A quadcopter's upper deck closes the body and carries the battery, which lies on a soft pad over x = -85 to 85 and presses with up to 73 N in a full-thrust climb. Measured from the body's centre, x towards the tail, the deck rests on posts with M3 threads at (-93, ±15.5), (±32, ±17) and (110, ±15.5), and locates two camera plates by 10 x 2 mm tabs at (-77, ±11). Two 4.2 mm battery leads run side by side beneath it, must be held at x = 80.5 by a cable tie 2.5 mm wide and 1 mm thick with nothing standing up under the pad, and swing up to the battery at the tail; 10,000 a year, outdoors.

The battery's 73 N decides the thickness. The longest span between posts is 78 mm, and beside the 19 mm wide windows 25 mm of plate remains. With the whole load spread over that span, 2 mm sheet carries (73 x 78/8)/(25 x 4/6) = 43 MPa, which is easy for 6061-T6. It is drilled and routed from sheet in one set-up.

The plate is 44 mm wide over most of its length. Eight 3.2 mm holes take the post screws, and slots of 10.2 x 2.2 mm with relieved corners take the camera plates' tabs.

Two holes 10.2 mm apart pass the cable tie round both leads. Between them a recess 1 mm deep lets the tie lie flush, so the pad sticks down flat over it. At the tail a notch 12 mm wide, open to the rear, lets the leads swing up to the battery without passing round the plate's edge.

The model, in CadQuery:

```python
"""Top plate."""

import cadquery as cq

MID_POST = (32, 17)  # each arm's centre line runs through a middle post
NOSE_POST_X, TAIL_POST_X, END_POST_Y = -93, 110, 15.5
M3_CLEAR = 3.2
TOP_T = 2
CAMERA_T = 2
BOTTOM_Y = 19.5
TOP_Y = 22
EAR_R, EAR_NOTCH = 4, 6
WINDOW_R = 3
TOP_WINDOWS = [(-77, -69, 13), (-59, -39, 19), (-26, 24, 19), (36, 76, 19)]
TOP_SHOULDER_X = (-84, 99)
TAIL_TIP, TAIL_NOTCH_X, TAIL_NOTCH_W = (120, 9), 104, 12
LEAD_TIE_X, LEAD_TIE_HOLE_Y = 80.5, 5.1  # under the pad: the battery leads are tied here, and swing up through the tail's notch
CAMERA_BAY = 20  # for a 19 mm micro camera
TAB_X = -77
TAB_W = 10
TAB_PLAY = 0.2
TAB_RELIEF_D = 2.2
ROTORS = [("front left", -1, -1, -1, 109), ("front right", -1, 1, 1, -1), ("rear right", 1, 1, -1, 65), ("rear left", 1, -1, 1, 67)]
TIE_T = 1


def four(x, y):
    return [(sx * x, sy * y) for _, sx, sy, _, _ in ROTORS]


END_POSTS = [(x, s * END_POST_Y) for x in (NOSE_POST_X, TAIL_POST_X) for s in (-1, 1)]
MID_POSTS = four(*MID_POST)
TAB_SLOTS = [(TAB_X, s * (CAMERA_BAY + CAMERA_T) / 2) for s in (-1, 1)]


def outline(corners):
    """A face through corners (x, y, radius)."""
    points = [c[:2] for c in corners]
    sketch = cq.Sketch().polygon(points + points[:1])
    for x, y, r in corners:
        if r:
            sketch = sketch.vertices(cq.selectors.NearestToPointSelector((x, y, 0))).fillet(r).reset()
    return sketch


def both_sides(half):
    return half + [(x, -y, r) for x, y, r in reversed(half)]


def window(x0, x1, width):
    return (
        cq.Workplane("XY", origin=((x0 + x1) / 2, 0, 0))
        .rect(x1 - x0, width)
        .extrude(TOP_T)
        .edges("|Z")
        .fillet(WINDOW_R)
    )


def cut_tab_slots(body):
    """Square-ended slots for the camera plates' tabs; the cutter runs out sideways at each corner."""
    length, width = TAB_W + TAB_PLAY, CAMERA_T + TAB_PLAY
    reliefs = [(x + s * (length - TAB_RELIEF_D) / 2, y) for x, y in TAB_SLOTS for s in (-1, 1)]
    return (
        body.pushPoints(TAB_SLOTS)
        .rect(length, width)
        .cutBlind(TOP_T)
        .pushPoints(reliefs)
        .slot2D(width + TAB_RELIEF_D, TAB_RELIEF_D, 90)
        .cutBlind(TOP_T)
    )


def tie_recess():
    """The battery leads' tie lies flush in it."""
    return (
        cq.Workplane("XY", origin=(LEAD_TIE_X, 0, TOP_T - TIE_T))
        .slot2D(2 * LEAD_TIE_HOLE_Y + M3_CLEAR, M3_CLEAR, 90)
        .extrude(TIE_T)
    )


nose, inner = NOSE_POST_X - EAR_R, END_POST_Y - EAR_R
half = [(NOSE_POST_X + EAR_R, EAR_NOTCH + 2, 6), (nose, inner + 0.5, 3.5), (nose, BOTTOM_Y, 3.5), (NOSE_POST_X + EAR_R, BOTTOM_Y, 4),
        (TOP_SHOULDER_X[0], TOP_Y, 6), (TOP_SHOULDER_X[1], TOP_Y, 10), (TAIL_POST_X + EAR_R - 1, BOTTOM_Y, 4), (*TAIL_TIP, 2),
        (TAIL_TIP[0] - 4, TAIL_NOTCH_W / 2, 2), (TAIL_NOTCH_X, TAIL_NOTCH_W / 2, WINDOW_R)]
plate = cq.Workplane("XY").placeSketch(outline(both_sides(half))).extrude(TOP_T)
for row in TOP_WINDOWS:
    plate = plate.cut(window(*row))
plate = cut_tab_slots(plate)
plate = (
    plate.pushPoints(END_POSTS + MID_POSTS + [(LEAD_TIE_X, s * LEAD_TIE_HOLE_Y) for s in (-1, 1)])
    .circle(M3_CLEAR / 2)
    .cutBlind(TOP_T)
    .cut(tie_recess())
)

result = plate
```
